This arm swings on the frame of a warehouse robot, with a drive wheel at one end and a swivel castor at the other; 400 a year, half for each side. From the wheel's axle, the frame's 25 mm journal lies 190 mm behind. Axle and journal each run in two ball bearings, 25 x 52 x 15 mm. The castor's plate has four M8 threads, 245 and 276 mm behind the axle and 12 mm either side of the arm's mid-plane, and its underside lies 23 mm above the axle. Inboard, a gear reducer mounts with a 52 mm spigot, 3 mm long, and four M6 threads on a 52 mm square. Also inboard, 54 mm behind the axle, an 8 mm link swings on a shoulder screw, 12 x 10 mm with an M10 thread. The wheel starts 48 mm outboard of the reducer's face; its hub is hollowed 12 mm deep on that side, 132 mm across. The tyre carries up to 1.1 kN, the castor, 360 mm behind, 1.9 kN.

Four bearing seats must stay parallel, so I mill the arm from one 45 mm bar of 6061 in three set-ups and bore the seats. That leaves 3 mm to the wheel's rim, and 15 mm in the hub's hollow, where the heads of the reducer's M6 screws stand 6 mm proud. The axle's bearings share one 52 mm bore, 41 mm deep, which ends on a 4 mm shoulder; the reducer's spigot closes it. The pivot's bearings sit 15 mm deep, one in each face.

The body is 76 mm high, so 12 mm remains above and below the pivot's seats. The castor's 1.9 kN at 115 mm gives about 220 N m beside the nose's inner holes, or 23 MPa, which is low. A pocket 36 mm deep between pivot and link therefore takes out weight and leaves a 9 mm wall. The nose drops to 46 mm high to meet the castor's plate, with four 9 mm holes straight through it.

A recess 10 mm deep lets the link swing inside the arm's thickness. The outline is symmetric about its length, so one piece serves both sides.

CAD program (OpenSCAD, mm):

```openscad
/*
Rocker. Symmetric about its length, so that it serves both sides.

Drawn lying on its side: x runs forward from the wheel's axle, z outboard from the reducer's face.
*/

$fn = 96;
eps = 0.01;

CASTER_H = 103;
WHEEL_D = 160;
AXLE_Z = WHEEL_D / 2;
ROCKER_T = 45;
PIVOT_X = 190;
NOSE_L = 98;
NOSE_HALF = CASTER_H - AXLE_Z;
ARM_END = 43;
ARM_SCREWS = [for (x = [NOSE_L - 12, ARM_END + 12], z = [-12, 12]) [x, z]];  // from the pivot, and from the middle of the thickness
LINK_X = -54;
LINK_RECESS_W = 36;
PIN_L = 10;
PIN_THREAD = 10;
PIN_THREAD_L = 16;
REDUCER_HALF = 38;
SPIGOT_L = 3;
REDUCER_HOLES = [for (x = [-26, 26], y = [-26, 26]) [x, y]];
WHEEL_BEARING = [25, 52, 15];
PIVOT_BEARING = [25, 52, 15];
BEARING_GAP = 8;
SEAT_PRESS = 0.02;
BEARING_AT = [SPIGOT_L, SPIGOT_L + WHEEL_BEARING[2] + BEARING_GAP];
SEAT_DEPTH = BEARING_AT[1] + WHEEL_BEARING[2];
SEAT_CHAMFER = 0.5;
PIN_PITCH = 1.5;
CLEAR_M6 = 6.6;
CLEAR_M8 = 9;

NOSE = [[NOSE_L, NOSE_HALF, 3], [ARM_END - 6, NOSE_HALF, 12], [10, REDUCER_HALF, 30]];  // upper edge, from the tip to the pivot
ROCKER_OUTLINE = [for (c = NOSE) [-PIVOT_X - c[0], c[1], c[2]], [REDUCER_HALF, REDUCER_HALF, 14]];
ROCKER_POCKET_DEPTH = 36;
PIVOT_SEAT = PIVOT_BEARING[1] - SEAT_PRESS;
AXLE_WAY = WHEEL_BEARING[1] - 6;


function unit(v) = v / norm(v);

// Points of the arc of radius r that rounds corner q between p and s.
function corner_arc(p, q, s, r) =
    let (
        u = unit(p - q),
        v = unit(s - q),
        half = acos(u * v) / 2,
        centre = q + unit(u + v) * r / sin(half),
        start = q + u * r / tan(half) - centre,
        a = atan2(start[1], start[0]),
        turn = (180 - 2 * half) * sign(cross(q - p, s - q)),
        n = ceil($fn * abs(turn) / 360)
    )
    [for (k = [0:n]) centre + r * [cos(a + turn * k / n), sin(a + turn * k / n)]];

// A closed outline through [u, v, radius] corners.
module outline(corners) {
    n = len(corners);
    xy = [for (c = corners) [c[0], c[1]]];
    polygon([
        for (i = [0:n - 1])
            each corner_arc(xy[(i + n - 1) % n], xy[i], xy[(i + 1) % n], corners[i][2])
    ]);
}

module window(u0, u1, v0, v1, radius) {
    translate([u0 + radius, v0 + radius])
        offset(r = radius)
            square([u1 - u0 - 2 * radius, v1 - v0 - 2 * radius]);
}

// A hole upward from z = 0.
module hole(d, depth) {
    translate([0, 0, -eps])
        cylinder(d = d, h = depth + eps);
}

// Tapped hole, drilled four pitches deeper than its thread.
module blind_thread(d, pitch, depth) {
    hole(d, depth);
    hole(d - pitch, depth + 4 * pitch);
}

// A bearing seat upward from z = 0, with a chamfered mouth.
module seat(d, depth) {
    hole(d, depth);
    translate([0, 0, -eps])
        cylinder(r1 = d / 2 + SEAT_CHAMFER + eps, r2 = d / 2, h = SEAT_CHAMFER + eps);
}

module rocker_outline() {
    outline([
        each ROCKER_OUTLINE,
        for (i = [len(ROCKER_OUTLINE) - 1:-1:0])
            let (c = ROCKER_OUTLINE[i]) [c[0], -c[1], c[2]]
    ]);
}

module rocker_pocket() {
    window(36 - PIVOT_X, LINK_X - LINK_RECESS_W / 2 - 8, -29, 29, 8);
}

module link_recess() {
    translate([LINK_X, 0])
        square([LINK_RECESS_W, 2 * REDUCER_HALF + 2], center = true);
}

// Seats of two 6205 bearings at x, N7, and the holes for a caster arm that way from them.
module pivot_and_nose(x, way) {
    translate([x, 0, 0]) {
        seat(PIVOT_SEAT, PIVOT_BEARING[2]);
        translate([0, 0, ROCKER_T])
            mirror([0, 0, 1])
                seat(PIVOT_SEAT, PIVOT_BEARING[2]);
        hole(AXLE_WAY, ROCKER_T + eps);
    }
    for (s = ARM_SCREWS)
        translate([x + way * s[0], 0, ROCKER_T / 2 + s[1]])
            rotate([90, 0, 0])
                cylinder(d = CLEAR_M8, h = 2 * NOSE_HALF + 2 * eps, center = true);
}

module rocker() {
    difference() {
        linear_extrude(ROCKER_T) rocker_outline();
        translate([0, 0, -eps])
            linear_extrude(ROCKER_POCKET_DEPTH + eps) rocker_pocket();
        translate([0, 0, -eps])
            linear_extrude(PIN_L + eps) link_recess();
        translate([LINK_X, 0, PIN_L])
            blind_thread(PIN_THREAD, PIN_PITCH, PIN_THREAD_L + 4);
        seat(WHEEL_BEARING[1], SEAT_DEPTH);  // seat of two 6205 bearings, H7
        hole(AXLE_WAY, ROCKER_T + eps);
        for (p = REDUCER_HOLES)
            translate(p) hole(CLEAR_M6, ROCKER_T + eps);
        pivot_and_nose(-PIVOT_X, -1);
    }
}

rocker();
```
